The back of a desk pedestal faces visitors and should look like a framed, traditional panel. Two uprights and two identical horizontal pieces form the frame; design the horizontal piece.

- The frame's outline is 390 mm wide and 657 mm high.
- The uprights will copy whatever section you choose, and meet your piece at the corners.
- A flat panel 3 mm thick, 359 x 655 mm, lies centred against the frame's inner side and is joined to it.
- Brackets on the pedestal's sides hold the back, with three screws a side that go through the panel into the uprights.
- The frame may stand out up to 25 mm from the pedestal.
- The finished back helps to keep the pedestal square when the desk is dragged, with a sideways force of about 150 N.
- Indoors, painted to match the desk.
- Two per desk: 24,000 a year.

I make the piece from a strip of MDF, 60 x 15 mm, so one section can be ripped in long lengths for the whole frame. Both ends are mitred at 45°. The moulded inner edge then turns the corner cleanly, which a square butt would interrupt.

The outer edge is 390 mm long and the inner one 270 mm. Each mitre is 60 x √2 = 85 mm long, and the thin panel overlaps the strip by 59 mm. Both are glued, so the panel braces the frame and carries the sideways force in its own plane.

On the visitor's side the inner edge has an 8 mm bevel, which leaves 7 mm of upright edge against the panel. That gives the framed look with one straight cut. The piece has no holes. It is sawn, bevelled and painted.

The model, in OpenSCAD:

```openscad
// Back rail.

$fn = 96;

T = 15;
PEDESTAL_W = 390;
FRAME_W = 60;
FRAME_BEVEL = 8;

FRAME_SECTION = [
    [0, 0],
    [FRAME_W, 0],
    [FRAME_W, T - FRAME_BEVEL],
    [FRAME_W - FRAME_BEVEL, T],
    [0, T]
];
length = PEDESTAL_W;

// plan view with 45 degree mitres at both ends
module mitred() {
    linear_extrude(height = T)
        polygon([
            [-length / 2, 0],
            [length / 2, 0],
            [length / 2 - FRAME_W, FRAME_W],
            [-length / 2 + FRAME_W, FRAME_W]
        ]);
}

module back_rail() {
    intersection() {
        rotate([90, 0, 90])
            linear_extrude(height = length, center = true)
                polygon(FRAME_SECTION);
        mitred();
    }
}

back_rail();
```
